Please design the top of a drone motor's rotating bell, for the rotors that turn clockwise seen from above. Datum: the face that meets the steel ring below, z = 0.

- Ring: 28 mm outside, 25.2 mm bore. The magnets inside it must stop at z = -1.4.
- Shaft: 2.99 mm, a press fit, with its end at z = 7.
- Spring washer: 5.2 mm across, between the bearing at z = 0 and a seat at z = 0.5.
- Winding: up to z = -0.25, within 22 mm diameter.
- Propeller: a plastic hub 9 mm high, with its underside at z = 7. Its bore is 8.1 mm, with two flats 6.1 mm apart.
- Nut: M5 left-hand, 8.3 mm of thread. It must not crush the hub.

Lift is 2.8 N and torque 37 mN m, at up to 10,300 rpm. The winding needs air. Dry outdoor use; 240,000 a year.

Everything here must run true about one axis, so I turn the cap from 6061-T6 bar in one piece, then mill the flats and vents.

Below, a spigot 25.16 mm across and 1.4 mm long centres the ring and stops the magnets. A 23.2 mm pocket clears the winding and seats the washer. The shaft's hole is 2.97 mm and ends on a flat floor at z = 7, which sets the shaft's height.

Above, an 11.3 mm flange carries the hub. A dog 8 mm across, with flats 6 mm apart, runs up through it and drives it. The dog ends 0.04 mm below the hub's top. The nut therefore stops on metal, and the plastic is only nipped. The M5 stud stands 7 mm above the dog, with a 1.3 mm relief at its foot so that the nut can seat.

Six 4 mm vents let air through to the winding.

The part in CadQuery (millimetres):

```python
"""Bell cap CW."""

import cadquery as cq

CW, CCW = -1, 1
CAN_D = 28
SHAFT_D = 3
SHAFT_PLAY = 0.01  # the shaft slides in both inner rings, so that the spring washer can lift the bell and preload them
SHAFT_GROUND = SHAFT_D - SHAFT_PLAY
SPRING_ROOM = 0.5
SHAFT_TOP = 19.5
SHAFT_DRILL, UNREAMED = 2.8, 0.55  # the shaft's nose passes the reamer's end and stops on the hole's flat floor
RING_Z = 4.5
RING_H = 8
RING_BORE = 25.2
GLUE = 0.02
CAP_Z = RING_Z + RING_H
CAP_SPIGOT, CAP_POCKET, CAP_RIM, CAP_SHOULDER, CAP_TOP = 1.4, 23.2, 0.9, (12, 2.2), 3
CAP_VENTS, CAP_VENT, CAP_VENT_R = 6, 4, 8.5
PROP_SEAT, PROP_FLANGE = 7, (11.3, 1)  # PROP_SEAT and STUD_TOP count from the face that meets the steel ring
DOG_D, DOG_FLATS = 8, {CW: (10, 6), CCW: (6.8, 6.8)}  # two flats or four: a propeller goes only on a bell of its own hand
STUD_D = 5
STUD_TOP = 23
STUD_RELIEF = (3.9, 1.3)
SHAFT_FIT = 0.02
EDGE = 0.3
HUB_H = 9
HUB_SQUEEZE = 0.04  # the dog runs through the hub, and the nut tightens on its end, metal on metal: the plastic bears only this, 6 MPa
DOG_TOP = PROP_SEAT + HUB_H - HUB_SQUEEZE


def turned(*profile):
    """Revolves a list of (radius, height) about z."""
    return cq.Workplane("XZ").polyline(profile).close().revolve(360, (0, 0, 0), (0, 1, 0))


hand = CW

r, spigot, stud, bore, deep = CAN_D / 2, RING_BORE / 2 - GLUE, STUD_D / 2, (SHAFT_GROUND - SHAFT_FIT) / 2, SHAFT_TOP - CAP_Z
boss, flange, under, neck, relief = DOG_D / 2, PROP_FLANGE[0] / 2, PROP_SEAT - PROP_FLANGE[1], STUD_RELIEF[0] / 2, DOG_TOP + STUD_RELIEF[1]
cap = turned(
    (0, deep), (SHAFT_DRILL / 2, deep), (SHAFT_DRILL / 2, deep - UNREAMED), (bore, deep - UNREAMED), (bore, SPRING_ROOM + EDGE), (bore + EDGE, SPRING_ROOM),
    (CAP_POCKET / 2, SPRING_ROOM), (CAP_POCKET / 2, -CAP_SPIGOT), (spigot - EDGE, -CAP_SPIGOT), (spigot, EDGE - CAP_SPIGOT), (spigot, 0),
    (r, 0), (r, CAP_RIM), CAP_SHOULDER, (flange, CAP_TOP), (boss, CAP_TOP), (boss, under), (flange, under), (flange, PROP_SEAT),
    (boss, PROP_SEAT), (boss, DOG_TOP - EDGE), (boss - EDGE, DOG_TOP), (neck, DOG_TOP), (neck, relief), (stud, relief),
    (stud, STUD_TOP - 0.6), (stud - 0.6, STUD_TOP), (0, STUD_TOP))
flats = cq.Workplane("XY", origin=(0, 0, PROP_SEAT)).circle(DOG_D).rect(*DOG_FLATS[hand]).extrude(HUB_H)
vents = cq.Workplane("XY").polarArray(CAP_VENT_R, 0, 360, CAP_VENTS).circle(CAP_VENT / 2).extrude(CAP_TOP)

result = cap.cut(flats).cut(vents)
```
